A robot's wrist turns its second joint through a pair of equal bevel gears. This is the driven one. Heights run along its axis from the point where both gears' axes meet.

- Mate: 38 teeth, module 2.5, 20° pressure angle. The gears' bodies lie at 110° to each other.
- Outer bearing, 100 × 116 × 8, from 54 to 62. This gear carries its inner ring; a hub enters from the far side down to 59.7 and is screwed to the gear.
- Inner bearing, 70 × 86 × 8, from 51.5 to 59.5. This gear holds its outer ring.
- Another gear, 67.3 mm across, runs inside up to 47. From there to the inner bearing come its 70 mm journal and a snap ring 75 mm across.
- Peak torque 95 N m, in grease.
- Mesh backlash of 0.10 mm, shared equally; flanks cannot be ground after hardening.
- 400 a year.

Equal gears split the 110° evenly, so the pitch cone is 55° and this gear has 38 teeth too, on a pitch diameter of 95 mm. With teeth 9 mm long, the peak force at mid-face is 95 / 0.0438 = 2.2 kN and bends them by roughly 250 MPa, which case-hardened 16MnCr5 bears.

The blank is turned from tube and the straight teeth are milled. Hardening moves them a little and nothing corrects the flanks, so each gap is cut 0.05 mm wider than a tight mesh needs. Only the bearing seats are ground.

Two bearings sit almost one inside the other, which keeps the joint short. The wall between their seats, 86 to 100 mm across, takes ten M3 threads on a 93 mm circle for the hub. A 106 mm shoulder backs the outer bearing.

The bore is 74 mm round the inner gear and opens to 81 mm from 46 to 51.5 mm, where the snap ring turns.

The part in CadQuery (millimetres):

```python
"""J5 bevel gear."""

import math
import cadquery as cq

WRIST_ANGLE = 70
RING_5 = (138, 62, 69)
BEARING_100_BORE, BEARING_100_WIDTH = 100, 8
BEARING_70_OUTER, BEARING_70_WIDTH = 86, 8
SPIGOT = 2.5  # by which a housing centres in its bearing
HUB_FACE = RING_5[1] - SPIGOT
PRESSURE_ANGLE = 20
BEVEL_MODULE, BEVEL_ADDENDUM, BEVEL_DEDENDUM, BEVEL_BACKLASH = 2.5, 0.8, 1.05, 0.05
PITCH_CONE = 90 - WRIST_ANGLE / 2
BEVEL_TEETH, BEVEL_FACE = 38, 9
BEVEL_BORE = 74
PLAY = 0.04
PRESS = 0.02
LEAD_IN = 0.5
THREAD, THREAD_PITCH, THREAD_DEPTH = 3, 0.5, 5.5
DRILL_POINT = 140


def polar(radius, angle):
    return radius * math.cos(angle), radius * math.sin(angle)


def turned(points):
    return cq.Workplane("XZ").polyline(points).close().revolve(360, (0, 0, 0), (0, 1, 0))


def gap_flank(module, teeth, backlash, low, high):
    """Three points (radius, angle from the gap's middle) on an involute flank, from low to high modules off the pitch circle."""
    pitch, pressure = module * teeth / 2, math.radians(PRESSURE_ANGLE)
    base = pitch * math.cos(pressure)
    flank = []
    for r in (pitch + low * module, pitch + 0.1 * module, pitch + high * module):
        roll = math.acos(base / r)
        flank.append((r, (math.pi * module / 2 + backlash) / 2 / pitch + math.tan(roll) - roll - math.tan(pressure) + pressure))
    return flank


def bevel_tip():
    """Diameter and distance from the apex of the tip cone's small end, then of its large end."""
    cone, pitch = math.radians(PITCH_CONE), BEVEL_MODULE * BEVEL_TEETH / 2
    r = pitch + BEVEL_ADDENDUM * BEVEL_MODULE * math.cos(cone)
    z = pitch / math.tan(cone) - BEVEL_ADDENDUM * BEVEL_MODULE * math.sin(cone)
    share = 1 - BEVEL_FACE / math.hypot(r, z)
    return [round(v, 1) for v in (2 * r * share, z * share, 2 * r, z)]


def bevel_gap_outline():
    """One gap on the back cone: the involute of the equivalent spur gear."""
    cone, pitch = math.radians(PITCH_CONE), BEVEL_MODULE * BEVEL_TEETH / 2
    teeth = BEVEL_TEETH / math.cos(cone)
    flank = gap_flank(BEVEL_MODULE, teeth, BEVEL_BACKLASH, -BEVEL_DEDENDUM, BEVEL_ADDENDUM + 0.2)
    left = [polar(r, angle) for r, angle in flank]
    right = [polar(r, -angle) for r, angle in flank]
    back_cone = cq.Plane(
        origin=(0, 0, pitch / math.tan(cone) + pitch * math.tan(cone)),
        xDir=(math.cos(cone), 0, -math.sin(cone)),
        normal=(math.sin(cone), 0, math.cos(cone)),
    )
    return (
        cq.Workplane(back_cone)
        .moveTo(*left[0])
        .threePointArc(left[1], left[2])
        .lineTo(*right[2])
        .threePointArc(right[1], right[0])
        .close()
        .val()
    )


def bevel_gaps():
    """The gaps of a straight bevel gear whose apex is at the origin, and whose body lies toward +z."""
    outline = bevel_gap_outline()
    ends = [outline.transformGeometry(cq.Matrix([[f, 0, 0, 0], [0, f, 0, 0], [0, 0, f, 0]])) for f in (0.68, 1.12)]
    gap = cq.Solid.makeLoft(ends, True)
    return cq.Workplane("XY").polarArray(0, 0, 360, BEVEL_TEETH).eachpoint(lambda loc: gap.moved(loc), True)


def hub_screws():
    """The holes as solids to take away."""
    drill = (THREAD - THREAD_PITCH) / 2
    depth = THREAD_DEPTH + 2 * THREAD_PITCH
    hole = turned([
        (0, 0.5),
        (THREAD / 2, 0.5),
        (THREAD / 2, -THREAD_DEPTH),
        (drill, -THREAD_DEPTH),
        (drill, -depth),
        (0, -depth - drill / math.tan(math.radians(DRILL_POINT / 2))),
    ]).val()
    return (
        cq.Workplane("XY", origin=(0, 0, HUB_FACE))
        .polarArray(93 / 2, 18, 360, 10)
        .eachpoint(lambda loc: hole.moved(loc), True)
    )


def j5_bevel_body():
    """The turned piece, with a lead-in on every square outer corner."""
    small, front, large, back = bevel_tip()
    shoulder, inner = RING_5[1] - BEARING_100_WIDTH, HUB_FACE - BEARING_70_WIDTH
    flange, spigot = 106 / 2, (BEARING_100_BORE + PRESS) / 2
    bore, step, seat = BEVEL_BORE / 2, 81 / 2, (BEARING_70_OUTER + PLAY / 2) / 2
    outside = [
        (small / 2, front),
        (large / 2, back),
        (large / 2, shoulder - 5),
        (flange - LEAD_IN, shoulder - 5),
        (flange, shoulder - 5 + LEAD_IN),
        (flange, shoulder - LEAD_IN),
        (flange - LEAD_IN, shoulder),
        (spigot, shoulder),
        (spigot, HUB_FACE - LEAD_IN),
        (spigot - LEAD_IN, HUB_FACE),
    ]
    inside = [
        (bore + LEAD_IN, front),
        (bore, front + LEAD_IN),
        (bore, inner - 5.5 - LEAD_IN),
        (bore + LEAD_IN, inner - 5.5),
        (step, inner - 5.5),
        (step, inner - LEAD_IN),
        (step + LEAD_IN, inner),
        (seat, inner),
        (seat, HUB_FACE - LEAD_IN),
        (seat + LEAD_IN, HUB_FACE),
    ]
    return turned(outside + inside[::-1])


result = j5_bevel_body().cut(hub_screws()).cut(bevel_gaps())
```
